The arm ends in a reducer whose output turns the tool. We need the piece between them, with a tool side to ISO 9409-1-50-4-M6. Datum: the output's face, z toward the tool, mm.

- Output: 34 in diameter, six M3 threads on a 24 circle from 30° on, and a 2 mm dowel at 0° on the same circle, standing out 3. Its middle is open, 8 across, into the wrist.
- Round it stands the reducer's fixed nose, 44.15 in diameter, its end at z −2. An O-ring, 42 x 1.5, lies in its groove at z −3.5 and must seal against the turning piece.
- The wrist's fixed rim, 70 in diameter, ends at z −6. Inside it, the heads of the reducer's six M2.5 screws, on a 56.5 circle, reach z −5.5.
- Tool face: no farther than z 35, its dowel also at 0°.

It carries 2 kg and a peak torque of 14 N m, in wet air. One per robot, 20 a year.

Both ends must run true to one axis, so this is a turned piece: 6061 bar, 70 mm across like the wrist, not the standard's 63, and anodised.

On the reducer's side a pilot of 34.05 mm, 1.5 deep, centres it. Outside that, a 44.55 mm bore runs over the O-ring and squeezes it by 15%, with a chamfered mouth to lead it on. The skirt ends at z −5, 1 mm clear of the fixed rim and 0.5 mm clear of the screw heads inside it.

The standard's 31.5 mm pilot bore runs 23 mm deep, down to a 6 mm floor, so the six M3 screws go in from the tool's side. A 14 mm hole in the floor meets the output's open middle, which the O-ring doesn't guard, so the tool's plate must close the pilot bore to keep wet air out of the wrist. At 2.2 kN each and friction of 0.12 the M3 screws hold 6 x 2,200 x 0.12 x 0.012 = 19 N m, more than the peak of 14. The dowel therefore only sets the angle, and its hole has 0.1 mm of room, so it can't fight the pilot.

The tool face, at z 29, has four M6 threads 11 mm deep and a reamed 6 mm dowel hole.

CAD program (CadQuery, mm):

```python
"""Tool flange."""

import cadquery as cq

# the reducer's output, and the face of the driven link
D = 70
OUT_Z, OUT_D, OUT_PCD, OUT_N, OUT_M = 14, 34, 24, 6, 3
FACE, FLOOR, WAY, ORING, CORD = 9, 6, 14, 42, 1.5
PIN = (2, 6)  # dowels
PILOT = 1.5
PIN_PLAY = 0.1  # a dowel in a flange is pressed into one piece and has this room in the other; the screws carry the torque
PIN_HOLE = PIN[0] + PIN_PLAY
RECESS = ORING + 1.7 * CORD  # squeezes the O-ring by 15%
FLANGE_L = 29
ISO_PCD = 50
ISO_PILOT = 31.5
PITCH = {6: 1}
CLEAR = {3: 3.4}

# (diameter, z) corners of the half section; z = 0 lies on the reducer's output
TOOL_FLANGE = [
    (WAY, 0),
    (OUT_D + 0.05, 0),
    (OUT_D + 0.05, -PILOT),
    (RECESS, -PILOT),
    (RECESS, FACE - OUT_Z + 0.4),
    (RECESS + 0.8, FACE - OUT_Z),
    (D, FACE - OUT_Z),
    (D, FLANGE_L),
    (ISO_PILOT, FLANGE_L),
    (ISO_PILOT, FLOOR),
    (WAY, FLOOR),
]

inner = cq.selectors.RadiusNthSelector(0)
outer = cq.selectors.RadiusNthSelector(-1)

flange = (
    cq.Workplane("XZ")
    .polyline([(d / 2, z) for d, z in TOOL_FLANGE])
    .close()
    .revolve(360, (0, 0, 0), (0, 1, 0))
    .faces("<Z").edges(outer).chamfer(0.5)
    .faces(">Z").edges(outer).chamfer(1.5)
    .faces(">Z").edges(inner).chamfer(0.5)
)

# screws and dowel of the reducer's output
flange = (
    flange.faces(">Z")
    .workplane(offset=FLOOR - FLANGE_L, origin=(0, 0, 0))
    .polarArray(OUT_PCD / 2, 180 / OUT_N, 360, OUT_N)
    .hole(CLEAR[OUT_M], FLOOR)
)
flange = flange.cut(
    cq.Workplane("XY")
    .center(OUT_PCD / 2, 0)
    .circle(PIN_HOLE / 2)
    .extrude(PIN[1] / 2 + 1)
)

# blind threads, drilled two pitches deeper
flange = (
    flange.faces(">Z")
    .workplane(origin=(0, 0, 0))
    .polarArray(ISO_PCD / 2, 45, 360, 4)
    .cboreHole(6 - PITCH[6], 6, 11, depth=11 + 2 * PITCH[6])
)
flange = (
    flange.faces(">Z")
    .workplane(origin=(0, 0, 0))
    .center(ISO_PCD / 2, 0)
    .hole(6, 8)
)

result = flange
```
